When an operator pushes work too far onto a turntable, something must stop it before it hits the hub. Allow for 250 N at any pad.

Datum: the table top, and the stop's rear face, which stands 41 mm in front of the hub's panel. The table has M6 threads 22 mm in front of that face, at x = ±125. Three plastic pads go on the front, each on two M4 screws 32 mm apart: two pads centred at x = ±121, reaching from 229 to 295 mm up, with screws 237 mm up, and one at x = -40 with screws 65 mm up. The upper screws run into 40 mm spacers behind the stop. The station's letter, above 250 mm, must stay visible. Four a table, forty a year.

At the middle of the upper pads, 262 mm up, 250 N would bend a free-standing 3 mm sheet by about 9 mm at the spacers, with 148 MPa at its foot. It doesn't have to stand free: the 40 mm spacers end 1 mm short of the hub, so a knock closes that gap and the hub takes the rest. Thin sheet is then enough.

It is DC01, laser-cut, bent once and powder-coated. The back is 296 mm wide, which takes both upper pads' screws with 11 mm to the edge. At 245 mm high it ends just above those screws and below the letter.

The foot is 33 mm long and points forwards, away from the hub, where its two screws can be reached. Holes are 6.6 mm in the foot and 4.5 mm for the pads.

The part in FreeCAD (millimetres):

```python
"""Back stop."""

import math

import FreeCAD as App
import Part
from FreeCAD import Vector

CLEAR = {3: 3.4, 4: 4.5, 5: 5.5, 6: 6.6, 8: 9, 10: 11, 12: 13.5}
SHEET, BEND_R = 3, 3


def grid(xs, ys):
    return [(x, y) for y in ys for x in xs]


def pair(half):
    return (-half, half)


FOOT_HOLE_Y = -22  # from a bracket's back to the screws in its foot
BACK_STOP = (296, 245, 33)
BACK_STOP_SCREWS = pair(125)
PAD_SCREWS = pair(16)
PAD_SCREW_Z = 65
UPPER_PADS, LOWER_PAD = grid(pair(121), [237]), (-40, PAD_SCREW_Z)  # on the back stop: x and z of the screws


def folded(size):
    """The section of a sheet that is bent into a foot and a back."""
    width, height, foot = size
    x = -width / 2
    outer_r = BEND_R + SHEET

    def point(y, z):
        return Vector(x, y, z)

    def on_bend(r):
        """The middle of the bend at radius r."""
        return point(-outer_r + r * math.sqrt(0.5), outer_r - r * math.sqrt(0.5))

    edges = [
        Part.LineSegment(point(-foot, 0), point(-outer_r, 0)),
        Part.Arc(point(-outer_r, 0), on_bend(outer_r), point(0, outer_r)),
        Part.LineSegment(point(0, outer_r), point(0, height)),
        Part.LineSegment(point(0, height), point(-SHEET, height)),
        Part.LineSegment(point(-SHEET, height), point(-SHEET, outer_r)),
        Part.Arc(point(-SHEET, outer_r), on_bend(BEND_R), point(-outer_r, SHEET)),
        Part.LineSegment(point(-outer_r, SHEET), point(-foot, SHEET)),
        Part.LineSegment(point(-foot, SHEET), point(-foot, 0)),
    ]
    return Part.Face(Part.Wire([edge.toShape() for edge in edges]))


def angle_bracket(size, foot_holes, foot_d, back_holes, back_d):
    """Its back stands on y = 0, its foot points to -y."""
    part = folded(size).extrude(Vector(size[0], 0, 0))
    holes = [Part.makeCylinder(foot_d / 2, SHEET, Vector(x, y, 0)) for x, y in foot_holes]
    holes += [Part.makeCylinder(back_d / 2, SHEET, Vector(x, -SHEET, z), Vector(0, 1, 0)) for x, z in back_holes]
    return part.cut(holes)


pad_holes = [(x + offset, z) for x, z in (*UPPER_PADS, LOWER_PAD) for offset in PAD_SCREWS]

result = angle_bracket(BACK_STOP, grid(BACK_STOP_SCREWS, [FOOT_HOLE_Y]), CLEAR[6], pad_holes, CLEAR[4])
Part.show(result)
```
